Join a ring magnet to a motor shaft. The magnet is ferrite, brittle, good for about 35 MPa in tension. It is 18 mm outside, 13 inside and 12 long, and centred on z = 0. Its front end, at z = 6, has three notches at the bore, each 2 mm wide, 1 deep and 1 high.

The shaft is 2 mm steel with a knurl, 2.2 mm across, from z = −4 to 4. Nylon thrust washers, 5 mm across, lie against your part at z = 6.8 in front and z = −6.2 behind.

The magnet runs with 0.25 mm of air round it, so it must sit true. Torque is 20 mN m, reversing with each step, at up to 750 rpm. A light rotor starts and stops faster. The coils round it may reach 120 °C. Nothing may stand out beyond the magnet's 18 mm. Yearly need: 500,000.

Moulding plastic between shaft and magnet in one shot looks cheapest, but 18 MPa of melt pressure in the ring's bore means 57 MPa of hoop tension in the ferrite. So the hub is injection-moulded round the shaft alone, in PBT-GF30 for the heat, and the magnet is glued on afterwards.

The sleeve is 12.96 mm across at the front, which centres the magnet. Draft takes it down to 12.75 mm at the rear, and that taper is the room for glue. A lip 15 mm across stops the magnet at z = 6. Three keys, 1.8 mm wide and 0.9 high, sit in its notches, so torque doesn't rest on the glue alone.

A solid plug would be heavy and would sink as it cools. Four pockets from each end leave a 4.4 mm boss, a sleeve about 1 mm thick, four 0.8 mm ribs and a 1 mm web in the middle. The boss runs on to z = 6.8 and −6.2 to meet the thrust washers.

CAD program (CadQuery, mm):

```python
"""Rotor hub. Moulded on the shaft. The brittle magnet is glued on afterwards, up to the lip and over the keys."""

import math
import cadquery as cq

SHEET = 0.8                     # sheet steel of the motor's housing
CORNER = 0.4                    # rounds the pockets' corners
LEAD_IN = 0.3                   # chamfers where pieces enter each other
CUP_H = 8
WALL = 0.8
NOSE_H = 0.9
SHAFT_D = 2                     # 2 h6, for a pressed-on pinion
SHAFT_L = 27.5
SHAFT_OUT = 9                   # beyond the motor's front face
SHAFT_CHAMFER = 0.3
KNURL_D, KNURL_L = 2.2, 8
MAGNET_BORE, MAGNET_L = 13, 12
KEYS, KEY_W, KEY_H = 3, 2, 1    # notches in the magnet's front end
KEY_PLAY = 0.1                  # round the hub's keys, filled by the glue
SLEEVE_D = MAGNET_BORE - 0.04   # centres the magnet at the lip; its draft leaves the glue line
BOSS_D = 4.4
HUB_WALL = 1
LIP_D = 15
WASHER_T = 0.3
SPRING_T = 0.15                 # thickness of the spring washer behind the rear thrust washer
LEG_L = 7
LEG_BEND = 1
LEG_ANGLE = 11                  # slope of the spring washer's legs, as fitted
SPRING_H = LEG_BEND * (1 - math.cos(math.radians(LEG_ANGLE))) + LEG_L * math.sin(math.radians(LEG_ANGLE)) + SPRING_T
HUB_FRONT = CUP_H - NOSE_H - WASHER_T   # thrust faces, from the magnet's middle
HUB_REAR = SPRING_H + WASHER_T - CUP_H
SHAFT_FRONT = CUP_H + SHEET + SHAFT_OUT
SHAFT_REAR = SHAFT_FRONT - SHAFT_L
DRAFT = 0.5


def lean(height, angle=DRAFT):
    """What a drafted wall gains over a height."""
    return height * math.tan(math.radians(angle))


def make_shaft():
    """z = 0 in the middle of the knurl, which the hub is moulded on."""
    knurl = cq.Workplane("XY").cylinder(KNURL_L, KNURL_D / 2)
    return (
        cq.Workplane("XY", origin=(0, 0, SHAFT_REAR))
        .circle(SHAFT_D / 2)
        .extrude(SHAFT_L)
        .edges("%CIRCLE")
        .chamfer(SHAFT_CHAMFER)
        .union(knurl)
    )


def magnet_keys(play):
    """The notches in the magnet's front end, or with play the hub's keys in them."""
    return (
        cq.Workplane("XY", origin=(0, 0, MAGNET_L / 2 - (KEY_H - play)))
        .polarArray(MAGNET_BORE / 2, 0, 360, KEYS)
        .box(2 * (KEY_H - play), KEY_W - 2 * play, KEY_H - play, centered=(True, True, False))
    )


def hub_pocket(less):
    """One pocket between boss, sleeve and two ribs, smaller all round by less."""
    middle = WALL / 2 + less + MAGNET_BORE / 2
    return (
        cq.Sketch()
        .circle(MAGNET_BORE / 2 - HUB_WALL - less)
        .circle(BOSS_D / 2 + less, mode="s")
        .push([(middle, middle)])
        .rect(MAGNET_BORE, MAGNET_BORE, mode="i")
        .reset()
        .vertices()
        .fillet(CORNER)
        .reset()
    )


boss, sleeve, end = BOSS_D / 2, SLEEVE_D / 2, MAGNET_L / 2
tail, inside = sleeve - lean(MAGNET_L), MAGNET_BORE / 2 - HUB_WALL
keys, shaft, mouth, floor = magnet_keys(KEY_PLAY), make_shaft(), hub_pocket(0), hub_pocket(lean(end, 1))
pockets = (
    cq.Workplane("XY")
    .placeSketch(
        mouth.moved(cq.Location(cq.Vector(0, 0, end))),
        floor.moved(cq.Location(cq.Vector(0, 0, HUB_WALL / 2))),
    )
    .loft(ruled=True)
    .faces("<Z")
    .edges()
    .fillet(HUB_WALL / 4)
    .mirror("XY", union=True)
)
hub = (
    cq.Workplane("XZ")
    .polyline([
        (0, HUB_REAR), (boss, HUB_REAR), (boss, -end), (tail - LEAD_IN, -end), (tail, LEAD_IN - end), (sleeve, end), (LIP_D / 2, end),
        (LIP_D / 2, HUB_FRONT), (inside, HUB_FRONT), (inside, end), (boss, end), (boss, HUB_FRONT), (0, HUB_FRONT),
    ])
    .close()
    .revolve(360, (0, 0, 0), (0, 1, 0))
    .union(keys)
)
for i in range(4):
    hub = hub.cut(pockets.rotate((0, 0, 0), (0, 0, 1), 90 * i))
hub = hub.cut(shaft)

result = hub
```
